- Gathers the light of one four-colour LED into a beam of 15 to 30° and blends the colours.
- Datum: the board's face under the LED, z along the beam.
- LED: 5 mm square and 0.7 mm high, with a dome of 2.3 mm radius on top, up to z = 3 mm.
- Holder: a ledge at z 13.5 with a 24.9 mm opening, inside a 26.9 mm bore. Lower down it narrows to 19.6 mm at z 1.2, over a floor with a 15 mm hole.
- Cover plate: underside at z 15, 1.52 mm thick, with a 25 mm opening. It holds the lens down, and the lens's face should lie flush with its front.
- Inside the sealed head of an outdoor lamp, behind glass, in daylight and at about 70 °C.
- Thirty in each lamp, 120,000 a year.

A source of 2.3 mm radius behind a face of 12.3 mm radius can't give less than asin(2.3 / 12.3) = 10.8° each side, so a full-width face lands near 22°.

Two surfaces share the light. A convex centre in the foot's pocket refracts the forward rays; the cone reflects the wide ones. The cone leans about 29° from the axis, so a ray leaving straight ahead meets it at 61° from its normal. Acrylic reflects totally beyond 42°, and no mirror coat is needed.

The pocket is 8 mm wide at its mouth and clears the dome by 2.3 mm in front and 1.7 mm at the side. A 5.5 mm deep recess in the front halves the thickness at the centre, which would otherwise cool slowly and sink. Around it, 132 beads, 1.5 mm across and 0.1 mm high, blend the colours.

The 26.6 mm rim is the only part that is held. The mould parts and gates there, clear of the optical faces.

The model, in CadQuery:

```python
"""Lens."""

import cadquery as cq

STANDOFF_L = 15
MASK_T = 1.52
APERTURE_D = 25
LENS_RIM_R, LENS_RIM_T, LENS_EYE_R, LENS_EYE_DEPTH = 13.3, 1.5, 5, 5.5
LENS_FOOT_Z, LENS_FOOT_R, LENS_POCKET_R, LENS_POCKET_Z = 1, 5, 4, 6.5
BEAD_RINGS, BEAD_H = ((6.3, 24), (7.9, 30), (9.5, 36), (11.1, 42)), 0.1  # radius and count of the beads that mix the colours
BEAD_D = 1.5


def cap_radius(r, h):
    """Radius of the sphere whose cap has base radius r and height h."""
    return (r**2 + h**2) / (2 * h)


face_z, face_r, rim_z = STANDOFF_L + MASK_T, APERTURE_D / 2 - 0.2, STANDOFF_L - LENS_RIM_T
eye_z, eye_r, pocket_r = face_z - LENS_EYE_DEPTH, LENS_EYE_R - 0.4, LENS_POCKET_R - 0.3

bead = (
    cq.Workplane("XZ")
    .moveTo(0, BEAD_H)
    .radiusArc((BEAD_D / 2, 0), cap_radius(BEAD_D / 2, BEAD_H))
    .lineTo(0, 0)
    .close()
    .revolve(360, (0, 0, 0), (0, 1, 0))
    .val()
)

lens = (
    cq.Workplane("XZ")
    .moveTo(0, LENS_POCKET_Z - 1.2)
    .radiusArc((pocket_r, LENS_POCKET_Z), -cap_radius(pocket_r, 1.2))  # refracts the forward rays
    .lineTo(LENS_POCKET_R, LENS_FOOT_Z)
    .lineTo(LENS_FOOT_R, LENS_FOOT_Z)
    .sagittaArc((face_r - 0.3, rim_z), -0.6)  # reflects the wide ones
    .lineTo(LENS_RIM_R, rim_z)
    .lineTo(LENS_RIM_R, STANDOFF_L)
    .lineTo(face_r, STANDOFF_L)
    .lineTo(face_r, face_z)
    .lineTo(LENS_EYE_R, face_z)
    .lineTo(eye_r, eye_z)
    .lineTo(0, eye_z)
    .close()
    .revolve(360, (0, 0, 0), (0, 1, 0))
)
for r, count in BEAD_RINGS:
    beads = (
        cq.Workplane("XY", origin=(0, 0, face_z))
        .polarArray(r, 0, 360, count)
        .eachpoint(lambda loc: bead.moved(loc), useLocalCoordinates=True)
    )
    lens = lens.union(beads)

result = lens
```
